- In a sealed thermal-oil pump, this hub carries the driven magnets, closes their magnetic circuit on the inside and passes their torque to the shaft.
- Datum: the face of a thrust washer, 24 in diameter, on which the hub bears.
- Shaft: 9.97 in diameter, with a key 3 wide and 8 long centred at 12, its top 6.2 from the axis. A nut bears on the hub at 24.
- Magnet ring: eight poles, from 2 to 22, bore 36.1, outside 44.9, with two flats in its bore 33 apart.
- A 316 sleeve, to be joined oil-tight to the hub at both ends: bore 45 at the washer's end; at the nut's end a floor from 22.5 to 24 with a 20 hole.
- Torque: 0.7 N m at 3400 rpm, up to about 6 N m when the magnets slip (estimate).
- Oil at −25 to 200 °C, up to 3 bar.
- 400 a year.

The magnets need iron behind them, and oil reaches the hub's ends. Ferritic 430 is magnetic, stainless and weldable to the 316 sleeve; a hub in 316 would leave the magnetic circuit open.

Each pole is 36π / 8 = 14 mm wide and its flux splits to both sides, so about 7 mm of iron is enough. The hub has at least 11.4 mm, even at the flats.

It is turned from bar, with bore and 36 mm magnet seat cut in one chucking so that the ring runs true. Two flats, milled 32.8 mm apart, take the magnets' torque. The silicone adhesive only beds them, so the torque doesn't hang on a glue joint at 200 °C.

A 2 mm collar at the washer's end stops the ring and fills the sleeve's bore; a 19.96 mm nose fills the hole at the other end. Both have 0.02 mm of play a side, close enough for a fine weld all round. The washer's face is finished once the stub held for milling has gone.

CAD program (FreeCAD, mm):

```python
"""Rotor hub. Keyed hub 10; the inner magnets drive it by two flats on their seat.
The nut bears on z = 0, and the thrust washer, the brief's datum, on z = 24."""

import FreeCAD as App
import Part
from FreeCAD import Vector

LEAD_IN = 0.5  # chamfer of turned pieces
HUB_FLATS = 33
FLATS_PLAY = 0.2
HUB_KEYWAY = (3, 6.4)
SEAT_D = 10
HUB_L, HUB_D, HUB_COLLAR, ROTOR_BORE, ROTOR_FLOOR, ROTOR_HOLE = 24, 36, 2, 45, 1.5, 20


def turn(*points):
    """Revolves the outline (radius, z) about z."""
    outline = [Vector(r, 0, z) for r, z in points]
    face = Part.Face(Part.makePolygon(outline + outline[:1]))
    return face.revolve(Vector(0, 0, 0), Vector(0, 0, 1), 360)


def block(xs, ys, zs):
    size = [abs(b - a) for a, b in (xs, ys, zs)]
    return Part.makeBox(*size, Vector(min(xs), min(ys), min(zs)))


def keyway(width, floor, length):
    return block((0, floor), (-width / 2, width / 2), (0, length))


bore, nose, seat, collar = SEAT_D / 2, ROTOR_HOLE / 2 - 0.02, HUB_D / 2, ROTOR_BORE / 2 - 0.02
hub = turn(
    (bore, LEAD_IN),
    (bore + LEAD_IN, 0),
    (nose, 0),
    (nose, ROTOR_FLOOR),
    (seat - LEAD_IN, ROTOR_FLOOR),
    (seat, ROTOR_FLOOR + LEAD_IN),
    (seat, HUB_L - HUB_COLLAR),
    (collar, HUB_L - HUB_COLLAR),
    (collar, HUB_L),
    (bore + LEAD_IN, HUB_L),
    (bore, HUB_L - LEAD_IN),
)
for s in (-1, 1):
    hub = hub.cut(block((-seat, seat), (s * (HUB_FLATS - FLATS_PLAY) / 2, s * collar), (0, HUB_L - HUB_COLLAR)))
hub = hub.cut(keyway(*HUB_KEYWAY, HUB_L))

result = hub.removeSplitter()
Part.show(result)
```
